A small press stands on a welded base of square steel tube. Each corner needs a piece that joins the base to a levelling foot.

- Datum: the two outer faces of the base at that corner.
- The leg is 45 x 45 tube, flush with both faces. Rails of the same tube run from it along each face, with their undersides level with the leg's end.
- The foot has an M16 stud of 2 mm pitch. Its axis is 62.5 mm from both faces, so that the foot's 90 mm pad stays inside the base's outline. The stud is screwed up or down to level the press, then locked by a nut from below.
- The base weighs up to 200 kg and may rock on two diagonal feet: 1000 N on each.
- Workshop floor, indoors.
- 160 a year.

The foot's axis lies 17.5 mm inside the rails' inner edges, so the piece is a short bracket in bending. A flat plate under leg and rails does this. I cut it by laser from 12 mm S235, which welds readily to the tube, and paint it with the base.

If the whole 1000 N bends the plate over one rail's edge, the moment is 17,500 N mm. On a section 115 wide and 12 thick (2760 mm³) that is 6 N/mm². Strength would allow a thinner plate, but the stud's thread is cut straight into it, and 12 mm gives six turns of M16.

The plate is 115 mm square, so it reaches 52.5 mm past the stud and covers the 90 mm pad. The innermost corner is cut off by 30 mm, and the corners are rounded to 2 mm. The hole is tapped after cutting.

The model, in build123d:

```python
"""Foot plate."""

from functools import cache
from build123d import *

UP = (0, 0, 1)
RIGHT = (1, 0, 0)
BACK = (0, 1, 0)
ADD, CUT = Mode.ADD, Mode.SUBTRACT
FOOT_PLATE = 115
FOOT_PLATE_T = 12
PRESS_FOOT_INSET = 62.5
PLANES, WAYS, ORIGIN = {"x": Plane.YZ, "y": Plane.XZ, "z": Plane.XY}, {"x": RIGHT, "y": BACK, "z": UP}, [(0, 0)]
THROUGH = 4000


def span(size):
    return (min(size), max(size)) if isinstance(size, tuple) else (-size / 2, size / 2)


def first_plane(axis, ends):
    return PLANES[axis].offset(span(ends)[0] * (-1 if axis == "y" else 1))


def pull(sketch, axis, ends, mode):
    extrude(sketch.sketch, span(ends)[1] - span(ends)[0], dir=WAYS[axis], mode=mode)


def rounds(axis, ends, d, at=ORIGIN, mode=ADD):
    with BuildSketch(first_plane(axis, ends)) as s:
        with Locations(*at):
            Circle(d / 2)
    pull(s, axis, ends, mode)


def bore(axis, d, ends=THROUGH, at=ORIGIN):
    rounds(axis, ends, d, at, CUT)


def prism(axis, ends, points, radius=0, mode=ADD):
    with BuildSketch(first_plane(axis, ends)) as s:
        Polygon(*points, align=None)
        if radius:
            fillet(s.vertices(), radius)
    pull(s, axis, ends, mode)


def foot_plate_blank(inset):
    prism("z", (-FOOT_PLATE_T, 0), [(0, 0), (FOOT_PLATE, 0), (FOOT_PLATE, FOOT_PLATE - 30), (FOOT_PLATE - 30, FOOT_PLATE), (0, FOOT_PLATE)], 2)
    bore("z", 16, at=[(inset, inset)])  # M16 foot


@cache
def make_foot_plate():
    with BuildPart() as p:
        foot_plate_blank(PRESS_FOOT_INSET)
    return p.part


result = make_foot_plate()
```
